- Tells a UPS that a battery module is present, and must break contact before the power contacts do.
- Currents are in the milliamp range.
- Axial positions run from the module's rear wall, plus toward the socket.
- Power contacts end at +12; this one must part at least 1 mm earlier.
- The socket takes round pins of 2 mm.
- It enters a glass-filled plastic housing from the socket side, through a 1.98 mm hole from 0 to +4. The flat around the hole's mouth is 5 mm wide.
- A circuit board stands behind, from -8 to -9.6, with a 2 mm plated hole for soldering.
- The socket pushes on it at every insertion; the board's joint must not take that push.
- Contact must stay reliable at low current for years, indoors at 0 to 40 °C.
- Needed: 16,000 a year.

This is a small round part with one collar, wanted by the thousand, so it is cold headed from brass wire instead of turned: no chips, and the collar is upset from the wire. Gold plating over at least 2 µm of nickel keeps the contact good at milliamps; without the nickel, zinc from the brass would work through the gold over the years and tarnish it.

The tip is at +10, 2 mm behind the power contacts, and tapers over its last 0.8 mm to find the socket. A collar 3.2 mm across and 0.8 mm thick sits on the housing at +4, so the push of mating goes into the plastic. The 2 mm shank is 0.02 mm tight in its hole, which moulding tolerance can use up. So a straight knurl under the collar, from +2 to +4 and 2.1 mm over its crests, bites into the plastic and holds the pin when the socket pulls on it at each removal. The program draws it plain.

Behind the housing the pin narrows to a 1.7 mm tail. It enters the board's 2 mm hole with 0.15 mm all round for solder, and ends at -11, 1.4 mm past the board. Its end is chamfered to find the hole.

CAD program (OpenSCAD, mm):

```openscad
// Signal pin. The shortest contact: the presence signal goes before the power does. The knurl under its collar is drawn plain

$fn = 96;

PIN_D = 2;
PIN_TIP = 10;
LEDGE_FACE = 4;
PIN_COLLAR_D = 3.2;
PIN_COLLAR_H = 0.8;
TAIL_D = 1.7;
TAIL_END = 11;

// Radius and height from the thinner solder tail over seat and collar to the pointed tip.
module pin_profile(tip) {
    r = PIN_D / 2;
    tail = TAIL_D / 2;
    collar = PIN_COLLAR_D / 2;
    top = LEDGE_FACE + PIN_COLLAR_H;
    polygon([
        [0, -TAIL_END], [tail - 0.2, -TAIL_END], [tail, 0.5 - TAIL_END], [tail, -0.5],
        [r, 0], [r, LEDGE_FACE], [collar, LEDGE_FACE],
        [collar, top], [r, top], [r, tip - 0.8], [r - 0.4, tip], [0, tip]
    ]);
}

rotate_extrude() pin_profile(PIN_TIP);
```
